The posts of a machine guard are square steel tubes, 50.8 mm outside with 6.35 walls and 8 mm outer corners. A top rail, 50.8 wide with a 3.175 mm wall, lies across them and must come off for transport. This part closes each post's upper end and gives the rail something to screw to: one M10 × 16 screw comes down through the rail's lower wall on the post's centre line. Panels lie against the post's sides, so nothing may stand out past the tube. It carries the rail and whatever leaning on the guard brings. With ten posts in a guard, 400 are needed a year, and the shop buys plate in inch sizes.

The screw sets the thickness. I take 9.53 mm plate, a stock size, so an M10 thread gets almost one diameter of length. The screw reaches 16 − 3.2 = 12.8 mm below the rail's wall, so it fills the whole thread and its end stands free inside the post.

The outline repeats the tube, 50.8 square with 8 mm corners. It sits flush with all four sides and leaves the panels a flat face, once the weld is ground flush too. S235 welds easily to the post, but a square lower edge would leave no room for the weld: the bead would stand out past the tube, and grinding it off would leave little to hold the rail. So that edge has a bevel of 4 mm at 45° all round, which the weld fills. Ground flush, the weld is still 4 mm deep, and the cap sits on the other 6.35 − 4 = 2.35 mm of the tube's wall.

The blanks are laser cut and bevelled, then drilled and tapped in a jig that puts the thread in the middle. The cap is coated with the post after welding and grinding. A nut inside the tube would do the same job, but nobody could reach it once the post is closed.

The part in FreeCAD (millimetres):

```python
"""Post cap."""

import FreeCAD as App
import Part
from FreeCAD import Vector

POST = 50.8
POST_CORNER = 8
FOOT_PLATE_T = 9.53
WELD_BEVEL = 4  # at 45° round the lower edge; the weld to the post fills it and is ground flush
TAP = 10  # M10, threaded right through


def post_cap_blank():
    cap = Part.makeBox(POST, POST, FOOT_PLATE_T, Vector(-POST / 2, -POST / 2, 0))
    corners = [e for e in cap.Edges if abs(e.CenterOfMass.z - FOOT_PLATE_T / 2) < 0.001]
    cap = cap.makeFillet(POST_CORNER, corners)
    lower = [e for e in cap.Edges if abs(e.CenterOfMass.z) < 0.001]
    return cap.makeChamfer(WELD_BEVEL, lower)


casting = post_cap_blank()
hole = Part.makeCylinder(TAP / 2, FOOT_PLATE_T + 2, Vector(0, 0, -1))

result = casting.cut(hole)
Part.show(result)
```
